Operators of a coil winder tape finished coils by hand. This arm holds the tape reel and three guide rollers beside the coil. The datum is the centre of the bar it sits on, with v pointing to the reel and u square to it.

- Fixed bar, 20 mm. The arm must slide and swing on it by hand, and hold anywhere once tightened with an M5 × 30 screw.
- Reel bearing: a 20 mm spigot, 10 mm long, at v 89. It is locked by an M4 × 12 screw.
- Rollers 12 mm across on M6 × 75 screws at (u, v) = (7, 24.5), (18.5, 5.5) and (11, −13). Head, roller and lock nut leave 8 mm of each screw for the arm.
- The reel unit weighs about 1 kg.
- Bare hands touch it all day.
- 500 a year.

A flat bar of S235, 127 × 50 × 10 mm, can hold all five neighbours. It is milled, and chromed because hands touch it constantly. Rounding only its four corners leaves the edges round both faces and at the slit's mouth sharp enough to cut a hand. So these edges, and the slit's long edges on both faces, have a 0.5 mm chamfer, cut before the arm is chromed. The 10 mm thickness suits the reel's spigot and gives the roller screws their 8 mm of thread in steel, so the long screws stand firm without a boss.

The bar's hole is 20 mm, with a 1 mm slit running from it to the edge on the side away from the rollers. The M5 screw crosses this slit 14.5 mm from the bar's centre. It passes freely through the lower jaw and threads into the upper one. Slackened, the arm slides and swings; tightened, it grips the bar all round.

The reel's hole lies at the far end. An M4 thread comes in from the end face and locks the spigot there, out of the tape's way.

One kilogram at 89 mm asks the clamp for about 0.9 N m.

CAD program (CadQuery, mm):

```python
"""Tape arm."""

import cadquery as cq

CLEAR = {3: 3.4, 4: 4.5, 5: 5.5, 6: 6.6, 8: 9}
LEAD_IN = 0.5
IDLER_SCREW = 6
TAPE_BAR_D = 20
ARM_T = 10
ARM_W = 50
ARM_L = 89
ARM_END = 19
ARM_PINCH = -14.5
ARM_SLIT = 1
ARM_EDGE = 0.5  # chamfer for bare hands, cut before chroming
TAPE_ROLLERS = [(7, 24.5), (18.5, 5.5), (11, -13)]
BARREL_SPIGOT = 20


def tape_arm_outline():
    return cq.Workplane("XY").center(0, ARM_L / 2).rect(ARM_W, ARM_L + 2 * ARM_END)


arm = tape_arm_outline().extrude(ARM_T).edges("|Z").fillet(1)
arm = arm.faces("|Z").edges().chamfer(ARM_EDGE)
arm = arm.faces(">Z").workplane(origin=(0, 0, 0)).hole(TAPE_BAR_D)
arm = (
    arm.faces("<Z")
    .workplane(origin=(0, ARM_L, 0))
    .cskHole(BARREL_SPIGOT, BARREL_SPIGOT + 2 * LEAD_IN, 90)
)
arm = arm.faces(">Z").workplane(origin=(0, 0, 0)).pushPoints(TAPE_ROLLERS).hole(IDLER_SCREW)

slit = (
    cq.Workplane("XY")
    .center(-ARM_W / 4, 0)
    .rect(ARM_W / 2, ARM_SLIT)
    .extrude(ARM_T)
)
# Square bars, set on edge, chamfer the slit at its mouth and on both faces
flare = ARM_SLIT + 2 * ARM_EDGE
mouth = cq.Workplane("XY").center(-ARM_W / 2, 0).polygon(4, flare).extrude(ARM_T)
rims = (
    cq.Workplane("YZ")
    .pushPoints([(0, 0), (0, ARM_T)])
    .polygon(4, flare)
    .extrude(-ARM_W / 2)
)
arm = arm.cut(slit).cut(mouth).cut(rims)

pinch = (ARM_PINCH, -ARM_END, ARM_T / 2)
arm = arm.faces("<Y").workplane(origin=pinch).hole(CLEAR[5], ARM_END)
arm = arm.faces("<Y").workplane(origin=pinch).hole(5, ARM_END + 13)
arm = arm.faces(">Y").workplane(origin=(0, ARM_L + ARM_END, ARM_T / 2)).hole(4, ARM_END)

result = arm
```
